- Joins three conductors on a motor's plastic brush card: a supply lead, a choke and a capacitor.
- Heights are from the metal end plate under the card, which the tag must not touch.
- The card offers an upright slot 5.25 × 1.25 mm. Its top is at 5; at 2.8 it opens downward into a recess 7.6 × 3 mm.
- Three conductors cross the tag's plane: the lead's strands (2.5 mm²) in the middle at height 7.8, the choke's 1.5 mm leg 3.8 mm to one side at 7.8, the capacitor's 0.8 mm leg 3.8 mm to the other at 7.45.
- The legs come down from above. The lead is placed by hand and must stay put until soldered.
- 15 A running; vibration; damp air.
- The two tags on a card are mirrored in use, and one part should serve both.
- 200,000 a year.

Brass C260, 1 mm thick and tinned, solders easily and can be stamped in a die at this volume.

The legs arrive from above, so each drops into an open fork 1.7 mm wide. Both forks suit the thicker choke leg, which makes the tag symmetrical: it fits either way round, and one part serves both places. The strands go through a closed 2.3 mm eye, where they can be hooked before soldering. Between the eye and each fork the current crosses only 1.8 mm of brass, 5.5 mm high and 1 mm thick.

The head is 13 mm wide and rests on the socket's top at 5 mm, which sets the height. The 5 mm foot goes down through the slot and ends 1.5 mm above the end plate. There a chisel spreads it to 6.8 mm under the slot's roof, so it can't pull out, and no extra fastener is needed.

The model, in CadQuery:

```python
"""Solder tag, drawn lying flat: y is the height above the end plate."""

import cadquery as cq

TAG_W = 13
TAG_H = 5.5
TAG_T = 1
TAG_FOOT = 5
TAG_END = 1.5
STAKE = 0.9
FORK_X, TAG_EYE = 3.8, 2.3  # the lead's strands are hooked through the eye before they are soldered
SOCKET_H = 5
SOCKET_ROOF = 2.8
LEG_Z = 7.8
CHOKE_WIRE = 1.5


def tag_outline():
    """Corners of a solder tag: a foot, and forks for the legs of choke and capacitor; it fits either way round."""
    w, f, top, floor = TAG_W / 2, TAG_FOOT / 2, SOCKET_H + TAG_H, LEG_Z - CHOKE_WIRE / 2
    forks = [(x + side * (CHOKE_WIRE / 2 + 0.1), z) for x in (FORK_X, -FORK_X) for side, z in ((1, top), (1, floor), (-1, floor), (-1, top))]
    return [(-w, top), (-w, SOCKET_H), (-f, SOCKET_H), (-f, TAG_END), (f, TAG_END), (f, SOCKET_H), (w, SOCKET_H), (w, top), *forks]


staked = True

f = TAG_FOOT / 2
tag = (
    cq.Workplane("XY")
    .polyline(tag_outline())
    .close()
    .extrude(TAG_T)
    .edges("|Z")
    .fillet(0.3)
    .moveTo(0, LEG_Z)
    .circle(TAG_EYE / 2)
    .cutThruAll()
)
if staked:  # a chisel spreads the foot under the socket's roof
    spread = (
        cq.Workplane("XY")
        .polyline([(-f, TAG_END + 0.3), (f, TAG_END + 0.3), (f + STAKE, SOCKET_ROOF), (-f - STAKE, SOCKET_ROOF)])
        .close()
        .extrude(TAG_T)
    )
    notch = (
        cq.Workplane("XY")
        .polyline([(-1.5, TAG_END), (1.5, TAG_END), (0, TAG_END + 0.6)])
        .close()
        .extrude(TAG_T)
    )
    tag = tag.union(spread).cut(notch)

result = tag
```
